Beside each break of a 160 A switch, three steel plates split and cool the arc. This part holds them. x and y count from the rotor's axis, z from the mounting plate.
- Plates 1.5 mm thick, 29.4 mm along z and 17.4 mm along y, at x -10.4, -6.9 and -3.4; each has a notch toward the rotor, 20 mm high about z 19 and 9 to 11.4 mm deep, that lets the bars through
- The fixed blade lies from x -1 onward; the arc must pass freely from it to the plates
- Two moving bars, together 12 mm high about z 19, sweep through along x; their tips reach a radius of 32.5 mm
- Gas leaves at the end away from the rotor
- Room: x -14.3 to -1, y 21.5 to 41.5, z 2.5 to 35.5, where a rib holds the part down
- Brief arc heat at each opening; must insulate and go out by itself
- Plates are fitted before the part goes into the switch
- 120,000 a year

An arc has to enter from the blade's side and leave as gas at the far end, so the frame is a channel: open toward the blade and open at both ends. It is moulded in flame-retardant, glass-filled polyamide, which insulates the plates from each other and stops burning when the arc is out.

The two walls that hold the plates are 3 mm thick. Slots about 1.5 mm deep take half of that. The slots open at the vent end and stop 2.1 mm before the rotor end, so the plates slide in from one side and cannot move into the path of the bars. The third wall, opposite the blade, needs only 1.4 mm.

That wall has a 20 mm high notch for the bars, which leaves 4 mm above and below them. It reaches out to a radius of 34 mm, 1.5 mm beyond the tips. The core withdraws from the vent end, so the channel widens that way.

CAD program (build123d, mm):

```python
"""Arc frame. A channel that is open toward the blade; z runs from the vent end toward the rotor, y away from the mounting plate.

The origin lies at x -7.7, y 41.4, z 19 as the brief counts them."""

from contextlib import contextmanager
from build123d import *

CUT = Mode.SUBTRACT
DRAFT = 0.5
PLAY = 0.2
CHAMBER_Y = 42
BAR_R = 32.5
SWEEP = BAR_R + 1.5
CHUTE_W, CHUTE_H, CHUTE_L = 13, 33, 19.7
CHUTE_Y = CHAMBER_Y - 0.6
ARC_T = 1.5
ARC_H = 29.4
ARC_L = 17.4
ARC_NOTCH = 20
ARC_PLATES = [-2.7, 0.8, 4.3]


def patch(x0, x1, y0, y1, mode=Mode.ADD):
    """A rectangle in the open sketch, by its sides."""
    with Locations(((x0 + x1) / 2, (y0 + y1) / 2)):
        Rectangle(abs(x1 - x0), abs(y1 - y0), mode=mode)


@contextmanager
def extruded(z0, z1, mode=Mode.ADD, draft=DRAFT, true_at=None):
    """A sketch that is extruded from z0 to z1, narrowing by the draft; it has its drawn sizes at z0, or at true_at."""
    with BuildSketch(mode=Mode.PRIVATE) as sketch:
        yield sketch
    way, solids = Vector(0, 0, z1 - z0), []
    for face in sketch.faces():
        solid = Solid.extrude(Pos(0, 0, z0) * face, way)
        walls = [f for f in solid.faces() if abs(f.normal_at().Z) < 0.5]
        solids.append(solid.draft(walls, Plane((0, 0, z0 if true_at is None else true_at), z_dir=way), draft) if draft else solid)
    with Locations(Location()):
        add(solids, mode=mode)


def arc_frame_room():
    with BuildPart(mode=Mode.PRIVATE) as room:
        with extruded(0, CHUTE_L):
            patch(1.4 - CHUTE_W / 2, CHUTE_W / 2 + 1, 3 - CHUTE_H / 2, CHUTE_H / 2 - 3)
    return room.part


with BuildPart() as frame:
    with extruded(0, CHUTE_L):
        Rectangle(CHUTE_W, CHUTE_H)
    add(arc_frame_room(), mode=CUT)
    with extruded(0, ARC_L + PLAY, CUT, true_at=ARC_L):
        with Locations(*[(x, 0) for x in ARC_PLATES]):
            Rectangle(ARC_T + PLAY, ARC_H + PLAY)
    with extruded(CHUTE_L, CHUTE_Y - SWEEP, CUT):  # way for the bars
        Rectangle(CHUTE_W + 2, ARC_NOTCH)

result = frame.part
```
